A robot's vertical ram is kept from turning by a guide rod that slides in a ball bush. This piece shields the bush's upper end and the rod above it from knocks. The rod must stay visible from the front for greasing. Datum: the ram's axis, with y negative to the front, and the seat's top face.

- Seat: flat, 8 mm thick, x ±22, front edge at y = −59. Fixings can come only from below.
- The machine's body rises behind, its face at y = −22.
- Bush: 19 mm across, axis at y = −47, standing 16 mm above the seat. The seat locates it; nothing else may push it sideways.
- Rod: 10 mm across. Its top moves between 13 and 63 mm above the seat.
- Do not reach past the seat's front edge, because a guard pane is close.
- 20 a year; it rides on a moving arm.

The rod needs cover at the back and sides and a view from the front, so the block is a U in plan: 32 mm wide, 30.5 mm deep and 59 mm high. It is milled from 6061 aluminium and weighs about 0.12 kg.

A 12 mm slot, open to the front, gives the 10 mm rod 1 mm on each side. The rod lies 6.5 mm behind the front face, so a flat object that hits the block does not touch it. Fully raised, the rod stands 4 mm above the block, which I accept.

At the bottom a 19.5 mm bore, 17 mm deep, goes over the bush. Its 0.25 mm of room all round keeps the block from pushing the bush out of line. Over the bush's end it leaves 1 mm. A bore of 16 mm would end level with the bush, so a bush that stands slightly high would hold the block off its seat, or be pressed down by it.

Two M4 threads, 10 mm deep, open downwards at x ±10, y −33, in the thick rear part. More than 5 mm of metal remains between them and the bore. The rear face stays 6 mm off the machine's body, and the front face 0.5 mm behind the seat's edge.

The model, in build123d:

```python
"""Guide block."""

from types import SimpleNamespace as Sizes
from build123d import *

PITCH = {2: 0.4, 3: 0.5, 4: 0.7, 5: 0.8, 6: 1, 8: 1.25}
TAP_DRILL = {3: 2.5, 4: 3.3, 5: 4.2, 6: 5, 8: 6.8}
GUIDE = Sizes(y=-47, d=10, length=84, bush=19, bush_play=0.02, bush_length=29, bush_in=16, half=16, block_y=(-58.5, -28), height=59, slot=12, screws=((-10, -33), (10, -33)))
UP = (0, 0, 1)
LOW = (Align.CENTER, Align.CENTER, Align.MIN)
CUT = Mode.SUBTRACT


def facing(at, way, across=None):
    """A place whose z axis points that way."""
    return Plane(origin=at, z_dir=way, x_dir=across).location


def pair(distance):
    return (-distance / 2, distance / 2)


def at_z(z, points):
    return [(u, v, z) for u, v in points]


def rect(u, v, radius=0, mode=Mode.ADD):
    """A rectangle between limits, in the open sketch."""
    with Locations((sum(u) / 2, sum(v) / 2)):
        if radius:
            RectangleRounded(abs(u[1] - u[0]), abs(v[1] - v[0]), radius, mode=mode)
        else:
            Rectangle(abs(u[1] - u[0]), abs(v[1] - v[0]), mode=mode)


def drill(points, way, d, depth, lead_in=0):
    with Locations(*[facing(p, way) for p in points]):
        Cylinder(d / 2, depth, align=LOW, mode=CUT)
        if lead_in:
            Cone(d / 2 + lead_in, d / 2, lead_in, align=LOW, mode=CUT)


def tap_blind(points, way, m, depth):
    drill(points, way, m, depth)
    drill(points, way, TAP_DRILL[m], depth + 3 * PITCH[m])


g = GUIDE
with BuildPart() as guide:
    with BuildSketch():
        rect(pair(2 * g.half), g.block_y)
        rect(pair(g.slot), (g.block_y[0], g.y + g.slot / 2), mode=CUT)
    extrude(amount=g.height)
    drill([(0, g.y, 0)], UP, g.bush + 0.5, g.bush_in + 1)  # clears the bush's end too
    tap_blind(at_z(0, g.screws), UP, 4, 10)

result = guide.part
```
